- Front skin of a load port's stage, with the operator's button.
- Datum: the front edge, middle and top face of the hood behind it, which is 366 mm wide and ends 141.7 mm down.
- Two posts, outer faces 181.8 mm from the middle, have M3 threads 7 mm forward, 21.2 and 124.2 mm down.
- A 4 mm mild steel top, flush with the hood's, is joined to the skin for good.
- Button plate: centre 133.5 mm left, 98 forward, 50.2 down, facing 17° outward. Its pad, 46 mm square and 1.2 proud, comes through the skin; M3 threads lie 30 mm either side.
- The front carries a label 98 x 35 mm.
- Inside, an air cylinder reaches 99 mm forward, its valves 82 mm to the right. A floor has its underside 138.7 mm down.
- Room ends 177 mm forward.
- 400 a year.

The top is mild steel and joined for good, so the skin is steel too: DC01, 1.2 mm, welded to the top and then powder coated as one piece. At 1.2 mm the button's pad ends flush with the outside.

Four upright folds in one strip give two sides, two slanting facets and a front. The facets fall back 30 mm over 99, which is the button's 17°; the right one mirrors the left. The front is 168 mm wide, enough for the label, and stands 113 mm before the hood. That leaves 12.8 mm between its inner face and the cylinder.

The skin is 137.7 mm high. It starts under the 4 mm top and ends level with the hood, 3 mm below the floor, whose edge it hides.

The opening for the pad is 46.8 mm square, 0.4 mm clear all round. Holes of 3.4 mm take the screws of posts and button plate.

The model, in CadQuery:

```python
"""Stage nose. The origin lies in the middle, 122 mm behind the hood's front edge and 19.8 mm above its top face, level with the feet of the pins that carry the pod; y points back and z up."""

import math
import cadquery as cq


def grid(us, vs):
    return [(u, v) for u in us for v in vs]


def pair(half, middle=0):
    return (middle - half, middle + half)


CLEAR = {2: 2.4, 3: 3.4, 4: 4.5, 5: 5.5, 6: 6.6, 8: 9}
SHEET = 1.2  # covers
SEAM = 0.5
LOAD_HEIGHT, FLOOR_GAP = 900, 37  # SEMI E15.1: the pins' feet over the room's floor; the frame's lower edge over that floor
LOAD_Z = LOAD_HEIGHT - FLOOR_GAP
SEAM_Z = 701
BODY_X = 183
DECK_Z, SKIRT_Z = SHEET - 21, SEAM_Z + SEAM - LOAD_Z
NOSE_X = 84
NOSE_Y = -235
NOSE_CORNER_Y = -205
NOSE_SEAM_Y = -122
NOSE_TOP_T = 4
FACET_ANGLE = math.degrees(math.atan2(NOSE_CORNER_Y - NOSE_Y, BODY_X - NOSE_X))
NOSE_SCREWS = grid([-129], (-144, -41))
BUTTON_Z = -70
BUTTON_PAD = 46
BUTTON_SCREWS = grid(pair(30), [0])
FACET = cq.Plane(
    origin=(-(BODY_X + NOSE_X) / 2, (NOSE_Y + NOSE_CORNER_Y) / 2, BUTTON_Z),
    xDir=(BODY_X - NOSE_X, NOSE_Y - NOSE_CORNER_Y, 0),
    normal=(NOSE_Y - NOSE_CORNER_Y, NOSE_X - BODY_X, 0),
)


def both_halves(right):
    return right + [(-p[0], *p[1:]) for p in reversed(right)]


def nose_line(inset=0, back=NOSE_SEAM_Y - SEAM):
    """The plan of the nose from left to right, that far inside its face."""
    shift = inset * math.tan(math.radians(45 - FACET_ANGLE / 2))
    return both_halves([(inset - BODY_X, back), (inset - BODY_X, NOSE_CORNER_Y + shift), (inset * math.tan(math.radians(FACET_ANGLE / 2)) - NOSE_X, NOSE_Y + inset)])


def nose_block(inset, radius):
    """The full block within the nose's plan, its four bends rounded."""
    return (
        cq.Workplane("XY", origin=(0, 0, SKIRT_Z))
        .polyline(nose_line(inset))
        .close()
        .extrude(DECK_Z - NOSE_TOP_T - SKIRT_Z)
        .edges("|Z and (not >Y)")
        .fillet(radius)
    )


nose = nose_block(0, 2 * SHEET).cut(nose_block(SHEET, SHEET))

button_pad = cq.Sketch().rect(BUTTON_PAD + 0.8, BUTTON_PAD + 0.8).vertices().fillet(1)
nose = nose.cut(cq.Workplane(FACET).placeSketch(button_pad).extrude(2 * SHEET, both=True))
nose = nose.cut(cq.Workplane(FACET).pushPoints(BUTTON_SCREWS).circle(CLEAR[3] / 2).extrude(2 * SHEET, both=True))
nose = nose.cut(cq.Workplane("YZ").pushPoints(NOSE_SCREWS).circle(CLEAR[3] / 2).extrude(BODY_X + SHEET, both=True))

result = nose
```
